Both wheels of a fat-tyred bicycle use this rim, so 6,000 are needed a year. It holds a 26 x 4.0 inch tyre on the standard 559 mm bead seat, at up to 1.4 bar, with the casing about 102 mm wide; the fork's legs stand 62 mm to each side of the wheel's middle. The inner tube's valve is 8 mm thick and comes through at the middle. From a hub with flanges 37 mm to each side and spoke holes on a 60 mm circle come 36 spokes, half to a side and each crossing three others, with nipples 4 mm in the shank and 6.5 mm in the head. Each wheel carries about 1 kN, in rain and salt.

A hoop with one section all round can be extruded straight, rolled and joined, so I design the section for that. It is 6061, bent soft, then aged to T6, drilled and powder coated.

The rim is 80 mm wide, with 75 mm between its side walls to spread the fat casing. The walls are 2.5 mm thick and stand 6.5 mm above the bead seat. At 1.4 bar the casing pulls with about 0.14 x 51 = 7.1 N per millimetre of bead. Even if all of that pushed on a wall's edge, it would bend it at only 45 MPa. The casing swells 13.5 mm past each wall's inner face, so it bends outward over the inner edge of the wall's top, and a square edge would chafe it. Both edges of each top are therefore rounded to 1 mm in the section, which leaves 0.5 mm flat between them. The bed is 3 mm thick and lies 3.5 mm below the bead seats.

The nipple holes are in two rows, 14 mm to each side, which leaves the middle free for an 8.5 mm valve hole. Each is 4.3 mm, countersunk for the 6.5 mm head and drilled along its own spoke's line, so the nipple pulls straight.

CAD program (CadQuery, mm):

```python
"""Rim."""

import math

import cadquery as cq

BEAD_R, RIM_BED, RIM_INNER, RIM_TOP, RIM_HALF = 279.5, 276, 273, 286, 40  # bead seat 559 (ISO 5775)
TOP_ROUND = 1  # the casing bends outward over the walls' tops
SPOKES = 36
CROSS_ANGLE = 60
SPOKE_ROW = 14
NIPPLE_HOLE, NIPPLE_SEAT, VALVE_HOLE = 4.3, 6.5, 8.5
FLANGE_AT = 37
SPOKE_CIRCLE = 30
Z = cq.Vector(0, 0, 1)


def polar(r, angle):
    return cq.Vector(r * math.cos(math.radians(angle)), r * math.sin(math.radians(angle)), 0)


def turned(profile):
    return cq.Workplane("XZ").polyline(profile).close().revolve(360, (0, 0, 0), (0, 1, 0))


ELBOW = {True: 4, False: 3.7}  # from the middle of the flange, for spokes that leave outside and inside it


def lacing():
    """Each nipple's place in the rim; the valve lies at +x."""
    nipples = []
    for i in range(SPOKES):
        angle, hand, outer = (i + 0.5) * 360 / SPOKES, 1 - i % 2 * 2, i // 2 % 2 == 1
        side = 1 if outer else -1
        hole = polar(SPOKE_CIRCLE, angle - CROSS_ANGLE * side)
        elbow = hole + Z * (hand * (FLANGE_AT + side * ELBOW[outer]))
        seat = polar(RIM_BED, angle) + Z * (hand * SPOKE_ROW)
        way = (seat - elbow).normalized()
        nipples.append(cq.Plane(seat, Z.cross(way), way))
    return nipples


LACING = lacing()
RIM_SIDE = [(RIM_INNER, 28), (RIM_BED, RIM_HALF), (RIM_TOP, RIM_HALF), (RIM_TOP, RIM_HALF - 2.5), (BEAD_R, RIM_HALF - 2.5), (BEAD_R, 30), (RIM_BED, 27)]
RIM_SECTION = RIM_SIDE + [(r, -z) for r, z in RIM_SIDE[::-1]]

rim = turned(RIM_SECTION).edges(cq.selectors.RadiusNthSelector(-1)).fillet(TOP_ROUND)  # both edges of each wall's top
hole = turned([(0, -6), (NIPPLE_HOLE / 2, -6), (NIPPLE_HOLE / 2, (NIPPLE_HOLE - NIPPLE_SEAT) / 2), (NIPPLE_SEAT / 2 + 1, 1), (0, 1)])
for nipple in LACING:
    rim = rim.cut(cq.Workplane(obj=hole.val().moved(nipple.location)))
valve = cq.Workplane("YZ", origin=(RIM_BED, 0, 0)).circle(VALVE_HOLE / 2).extrude(6, both=True)

result = rim.cut(valve)
```
